- Ends the travel of a carriage on a supported round rail, by holding a rubber buffer in its way.
- Datum: the axis of the rail's 20 mm shaft. The rail's base is 45 mm wide and 5 mm thick, with its top 22 mm below the axis. A web joins the two, 18 mm wide at the foot.
- The base is held by pairs of M5 screws, 30 mm apart across the rail; longer ones may be fitted.
- Buffer: 16 mm across, M5 stud 8 mm long. The carriage's end face spans 10 to 27.8 mm above the axis.
- A motor passes over at 30.9 mm above the axis.
- Impact: 950 N along the rail.
- 24 a year.

The rail already has strong fixings, so the stop is a bridge over the shaft on one pair of its screws. It is milled from 6061-T6, 45 wide, 49 high and 24 thick, with a 21 mm arch that clears the shaft by 0.5 mm all round.

The buffer's thread sits 19 mm above the axis, in the solid crown, facing the carriage. The push acts 41 mm above the foot and tips the block over its rear edge, 12 mm behind the screws: 950 × 41 / 12 / 2 = 1.6 kN per M5 screw. The top stands at 27 mm, and the screw heads are sunk 5 mm into it, so the motor passes 3.9 mm clear. The holes are drilled in a jig and the block is anodised black.

The model, in CadQuery:

```python
"""Far stop. A bridge over the shaft, on a pair of the rail's own screws.

The shaft's axis is Z, which points toward the carriage; Y is up.
"""

import cadquery as cq

PITCH = {3: 0.5, 4: 0.7, 5: 0.8, 6: 1.0, 8: 1.25, 10: 1.5, 12: 1.75}
CORE = {3: 2.5, 4: 3.3, 5: 4.2, 6: 5.0, 8: 6.8, 10: 8.5}
CLEAR = {3: 3.4, 4: 4.5, 5: 5.5, 6: 6.6, 8: 9, 10: 11, 12: 13}
SBR_AXIS = 27
SBR_SHAFT = 20
SBR_WIDTH = 45
SBR_BASE = 5
SBR_HOLES = 30
BUFFER_STUD = 8
FAR_STOP_THICK = 24
FAR_STOP_TOP = 27
FAR_STOP_ARCH = SBR_SHAFT + 1
FAR_BUFFER = (0, 19)
FAR_STOP_HEAD = (9.5, 5)  # the screws' heads are sunk, so that the motor passes over them


def tapped(work, d, depth, points):
    """Blind threads, drilled three pitches deeper."""
    return (
        work.pushPoints(points)
        .hole(d, depth)
        .pushPoints(points)
        .hole(CORE[d], depth + 3 * PITCH[d])
    )


foot = SBR_BASE - SBR_AXIS
arch = cq.Workplane("XY").circle(FAR_STOP_ARCH / 2).extrude(FAR_STOP_THICK)
slot = (
    cq.Workplane("XY", origin=(0, foot, 0))
    .box(FAR_STOP_ARCH, -foot, FAR_STOP_THICK, centered=(True, False, False))
)

p = (
    cq.Workplane("XY", origin=(0, foot, 0))
    .box(SBR_WIDTH, FAR_STOP_TOP - foot, FAR_STOP_THICK, centered=(True, False, False))
    .edges("|Z and >Y")
    .fillet(2)
    .cut(arch)
    .cut(slot)
)
p = (
    p.faces(">Y")
    .workplane(origin=(0, FAR_STOP_TOP, FAR_STOP_THICK / 2))
    .rarray(SBR_HOLES, 1, 2, 1)
    .cboreHole(CLEAR[5], *FAR_STOP_HEAD)
)
p = tapped(
    p.faces(">Z").workplane(origin=(0, 0, FAR_STOP_THICK)),
    5,
    BUFFER_STUD + 2,
    [FAR_BUFFER],
)

result = p
```
